100 of these a year. In a spring-balanced arm support a lever swings beside a chassis plate, and this part ends its downward travel, and with it the cup's rise. Distances are from the plate's inner face.
- Plate: aluminium, 4.76 mm thick, with a reamed hole of 6.02 mm. Behind it 10 mm are free.
- The lever's arm swings between 8.5 and 13.5 mm.
- A polyurethane sleeve, 18 mm outside, 8 inside and 5 long, takes the contact and has to stand at the arm's level.
- A hub rim swings past between 1.6 and 8 mm, and comes within 6.7 mm of the hole's axis.
- Force across the axis, at 11 mm: 300 N steady, and blows estimated at 720 N.
- The carriage that sets the springs' force ends its stroke 3 mm under the sleeve. If it overruns, it pushes against the sleeve with up to 1800 N, also at 11 mm.
- It must be replaceable with a spanner.

The load acts 11 mm off a thin aluminium plate, so the joint to the plate decides the shape. A 14 mm flange lies on the plate, and an M6 stud with washer and nut pulls it down. The flange is 1.3 mm thick and passes 0.3 mm under the swinging rim.

A 10 mm body carries the load past the rim, with 1.7 mm to spare, and ends at 8.5 mm. There an 8 mm spigot, 5 mm long, takes the sleeve, which is glued on and rests against the body's shoulder.

At 720 N the moment at the plate is 7.9 N m, and at the carriage's 1800 N it is 19.8 N m. While the nut is tight, the flange takes both: tightened to 10 N m, the nut pulls with some 8 kN, and to tip the flange over its edge, 7 mm out, would take 56 N m. If the nut worked loose, the 6 mm stud alone would see about 370 MPa from a blow. That is why I turn it from quenched and tempered 42CrMo4, which stays below its yield of 900 MPa even then. An overrunning carriage would bring the loose stud to about 930 MPa and could bend it, so the nut has to be checked at each service. The thread's undercut lies at the plate's outer face, away from the greatest bending.

The part in CadQuery (millimetres):

```python
"""Lever stop. Keeps the lever's pulleys off the carriage when the upright leans back with the cup raised."""

import cadquery as cq

LEVER_BUFFER = (18, 5)
CHASSIS_Y, CHASSIS_T = 24.5, 4.76
STUD_D, STUD_FLANGE, STUD_BODY = 6, (14, 1.3), 10  # diameter of the stud; diameter and thickness of the flange; diameter of the body
LEVER_Y = 11

STUD_NECK, STUD_END = -CHASSIS_T - 1.5, -CHASSIS_T - 7.8  # where a stud's thread begins, and its tip


def stud(shoulder):
    """Half section of a post, from the tip of its stud, over the flange that lies on the plate, up to its shoulder."""
    r, (flange, high), body = STUD_D / 2, STUD_FLANGE, STUD_BODY / 2
    return [
        (0, STUD_END), (r - 0.6, STUD_END), (r, STUD_END + 0.6), (r, STUD_NECK),
        (r - 0.7, STUD_NECK), (r - 0.7, 0.1 - CHASSIS_T), (r, 0.1 - CHASSIS_T), (r, 0),
        (flange / 2, 0), (flange / 2, high), (body, high), (body, shoulder),
    ]


end = CHASSIS_Y - LEVER_Y
shoulder = end - LEVER_BUFFER[1]
high, reach = STUD_FLANGE[1], STUD_BODY / 2 + 0.5

post = (
    cq.Workplane("XZ")
    .polyline(stud(shoulder) + [(4, shoulder), (4, end - 0.4), (3.6, end), (0, end)])
    .close()
    .revolve(360, (0, 0, 0), (0, 1, 0))
    # the corner between flange and body
    .edges(cq.selectors.BoxSelector((-reach, -reach, high - 0.1), (reach, reach, high + 0.1), boundingbox=True))
    .fillet(0.4)
)

result = post
```
